- Stops a robot joint's motor when power fails: it rises into the path of a toothed wheel and is pushed down again to release.
- Datum: top of its bronze guide bush, z = 0.
- Bush: bore Ø7, with a floor 9.8 mm below the top and a Ø1.5 vent through it, so that air does not hold the pin back; the bore loses up to 0.03 mm when pressed in.
- Spring under the pin: Ø4.2 outside, stands on the bush's floor and needs 7.8 mm of height with the pin down. It lifts with about 0.5 N.
- Toothed wheel: 2 mm thick, underside at z = 0.5; its teeth end 0.5 mm short of the pin's axis.
- Release rod: Ø2, presses on the pin's top, 1.5 mm off its axis.
- Travel: from level with the bush's top to 2.5 mm above it.
- Blow from a tooth at full speed: 2.4 kN, sideways.
- 6,000 a year.

The sideways blow decides the shape. The pin is a cup of Ø6.92, 9 mm long, with a solid roof and the spring inside. When it is up, the 2 mm roof lies exactly at the height of the tooth, so the tooth strikes solid metal.

The roof also follows from the bush: 9.8 mm of depth less 7.8 mm for the spring leaves 2 mm. The hollow is Ø4.5, which clears the spring and leaves a wall of 1.2 mm. At the bush's mouth 2.4 kN on that ring of 21.7 mm² is 110 MPa of mean shear, and the lever of 1.5 mm to the tooth's middle adds 135 MPa in bending. With the pin up, 6.5 mm stays in the bush to guide it.

Play is 0.08 mm, or 0.05 once the bush is pressed in, so half a newton can still lift it. Both ends are chamfered.

A short cup at 6,000 a year suits turning from bar. Cold heading would waste less, but from Ø8 bar with a 2 mm parting cut that is only 2.6 g a pin, or 15 kg of steel a year, which does not pay for its tools. 16MnCr5 cuts well soft, then gets a hard case over a tough core and is ground outside.

The model, in build123d:

```python
"""Catch pin."""

from build123d import *

CATCH_D = 7
CATCH_PLAY = 0.08
CATCH_LENGTH = 9
CATCH_BORE = 4.5
CATCH_ROOF = 2


def outline(*corners):
    """A face through corners (x, y). A third number rounds that corner, or chamfers it if it is negative."""
    with BuildSketch() as sketch:
        Polygon(*[corner[:2] for corner in corners], align=None)
        for x, y, *edge in corners:
            if edge:
                corner = sketch.vertices().sort_by_distance((x, y))[0]
                fillet(corner, edge[0]) if edge[0] > 0 else chamfer(corner, -edge[0])
    return sketch.face()


def section(*corners):
    """Half a section through corners (r, z), to be revolved about z."""
    return Plane.XZ * outline(*corners)


def drill(kinds):
    """Cuts holes into the part that is being built."""
    for holes in kinds:
        steps = [(holes.d / 2, -holes.depth)]
        if holes.tap:
            steps = [(holes.tap / 2, -holes.thread)] + steps * (holes.depth > holes.thread)
        if holes.spot:
            steps = [(holes.spot[0] / 2, -holes.spot[1])] + steps
        corners = [(0, 1), (steps[0][0], 1)]
        if holes.sink:
            corners = [(0, 0.5), (holes.sink / 2 + 0.5, 0.5), (steps[0][0], steps[0][0] - holes.sink / 2)]
        for (r, z), (next_r, _) in zip(steps, steps[1:] + [(0, 0)]):
            corners += [(r, z), (next_r, z)]
        cutter = Solid.revolve(section(*corners), 360, Axis.Z).rotate(Axis.Z, 25)
        add([mouth * cutter for mouth in holes.places], mode=Mode.SUBTRACT)


def turned(*corners, holes=()):
    """A part that is one revolved section, with its holes."""
    with BuildPart() as part:
        revolve(section(*corners), Axis.Z)
        drill(holes)
    return part.part


def catch_pin_profile():
    """0 on its top. It is hollow for its spring."""
    r = (CATCH_D - CATCH_PLAY) / 2
    return [(0, -CATCH_ROOF), (CATCH_BORE / 2, -CATCH_ROOF), (CATCH_BORE / 2, -CATCH_LENGTH), (r, -CATCH_LENGTH, -0.4), (r, 0, -0.2), (0, 0)]


result = turned(*catch_pin_profile())
```
